- The wiping cloth of a floor robot's mop. It is washed and put back by the owner.
- Lies under a flat tank that hangs 1.5 mm above the floor. From the robot's axis, x rearward: the tank's front is at x 49, its sides at y ±151, its rear an arc of 170 radius.
- Front edge: sewn to a plastic cord, 276 long, whose foot covers x 43 to 48.5. The cord slides sideways into the tank.
- Tail: held by two patches of hook tape, 20 × 60, at (110, ±60).
- Water drips on it at (70, ±25) and (70, ±75) and must spread.
- Dragged over hard floors at 0.3 m/s.
- 50,000 a year, plus spares.

Microfibre draws the drips apart, and its loops hold on the hook tape without any part of their own. At 1.5 mm thick the cloth just fills the gap between tank and floor.

The outline follows the tank but stays 3 mm inside its sides and rear arc. The tank's hard edge then meets the skirting board, and the cloth doesn't get rolled up.

In front the cloth runs forward to x 43, to lie under the whole foot of the cord for the seam. It does so only over the cord's 276 mm: outside the cord, beyond y ±138, the cloth begins at x 52. A front strip 3 mm wide that ran on to the cloth's sides would leave a tongue 10 mm long at each end. Neither seam nor tape would hold these two, and as they lead over the floor they could fold under or catch and tear.

The shape is flat and has no folds, so one stroke of a steel-rule die cuts it.

The model, in CadQuery:

```python
"""Mop cloth."""

import math

import cadquery as cq

TANK_R = 170
TANK_FRONT = 49
TANK_Y = 151
TANK_LOW = 1.5
HEM_X, HEM_NOTCH_Y, CLOTH_INSET = 43, 138, 3  # the cloth's front hem, which ends with its cord


def tank_outline(inset=0, corner=1):
    r = TANK_R - inset
    front = TANK_FRONT + inset
    y = TANK_Y - inset
    x = math.sqrt(r**2 - y**2)
    return (
        cq.Workplane("XY")
        .moveTo(front, -y)
        .lineTo(x, -y)
        .threePointArc((r, 0), (x, y))
        .lineTo(front, y)
        .close()
        .extrude(TANK_LOW)
        .edges("|Z")
        .fillet(max(2.5 - inset, corner))
    )


hem = (
    cq.Workplane("XY", origin=(HEM_X, 0, 0))
    .box(TANK_FRONT + 2 * CLOTH_INSET - HEM_X, 2 * HEM_NOTCH_Y, TANK_LOW, centered=(False, True, False))
)

result = tank_outline(CLOTH_INSET).union(hem)
```
